A worm gearmotor opens the lid of a delivery robot. It needs a support on the frame's level aluminium ring. Datum: on the ring's top, under the motor's shaft, at the gearbox's side face; x runs across the shaft, y away from the gearbox, z up. The shaft lies at z 49. A 13 mm boss stands 1 mm out of the gearbox round it, and a coupling sleeve of 16 mm turns there from y 1.5 on. The gearbox has M4 threads at x ±15, z 62 and 14, and is 40 mm wide. The ring has M4 threads at x ±12, y 19. If the lid is forced, a clutch slips at 10 N m, and your part must bear that without letting the shaft go out of line. The bay is damp. One a robot, 300 a year.

Two faces at a right angle, one for the gearbox and one for the ring, make this a single bend. I take 4 mm stainless 304: it needs no coating in a damp bay and is nearly three times as stiff as aluminium, which keeps the shaft in line.

The upright is 42 mm wide, 1 mm over the gearbox on each side, and 68 mm high, enough to surround the upper screws. The clutch's 10 N m act in the upright's own plane, where a plate is stiffest. At the foot they become a couple of 10 / 0.024 = 417 N on the two screws.

The shaft's hole is 18 mm, 1 mm clear of the turning sleeve all round. The foot is 28 mm long. With an inside bend radius of 4 mm the bend ends at z 8, below the heads of the lower gearbox screws. The gearbox holes are drilled after bending, so they are true to the foot.

The part in CadQuery (millimetres):

```python
"""Motor bracket. Bears the 10 N m at which the gearmotor's clutch slips."""

import cadquery as cq

HINGE_Z = 632
CLEAR = {2.5: 2.9, 3: 3.4, 4: 4.5, 5: 5.5, 6: 6.6, 8: 9}  # clearance holes
BEND_R = 4  # bent aluminium and steel
RING_Z = 579
RING_T = 4
RING_TOP = RING_Z + RING_T
GEARBOX_W = 40
MOTOR_BRACKET_T = 4
GEARBOX_HOLES = [(x, z) for x in (-15, 15) for z in (13, -35)]
FOOT = 28
FOOT_SCREWS = [(x, 19) for x in (-12, 12)]  # in the foot of a lid bracket, from its upright


def angle_bracket(half, top, screws, thickness):
    """Stands on z = 0: the upright has its back on y = 0, and the foot points to +y."""
    return (
        cq.Workplane("YZ")
        .polyline([(0, 0), (FOOT, 0), (FOOT, thickness), (thickness, thickness), (thickness, top), (0, top)])
        .close()
        .extrude(half, both=True)
        .edges("<Y and <Z")
        .fillet(BEND_R + thickness)
        .edges(cq.selectors.NearestToPointSelector((0, thickness, thickness)))
        .fillet(BEND_R)
        .edges("|Y and >Z")
        .fillet(5)
        .copyWorkplane(cq.Workplane("XY"))
        .pushPoints(screws)
        .circle(CLEAR[4] / 2)
        .cutBlind(thickness)
    )


HINGE_RISE = HINGE_Z - RING_TOP

half, top = GEARBOX_W / 2 + 1, HINGE_RISE + 19

result = (
    angle_bracket(half, top, FOOT_SCREWS, MOTOR_BRACKET_T)
    .copyWorkplane(cq.Workplane("XZ", origin=(0, 0, HINGE_RISE)))
    .circle(18 / 2)
    .pushPoints(GEARBOX_HOLES)
    .circle(CLEAR[4] / 2)
    .cutBlind(-MOTOR_BRACKET_T)
)
```
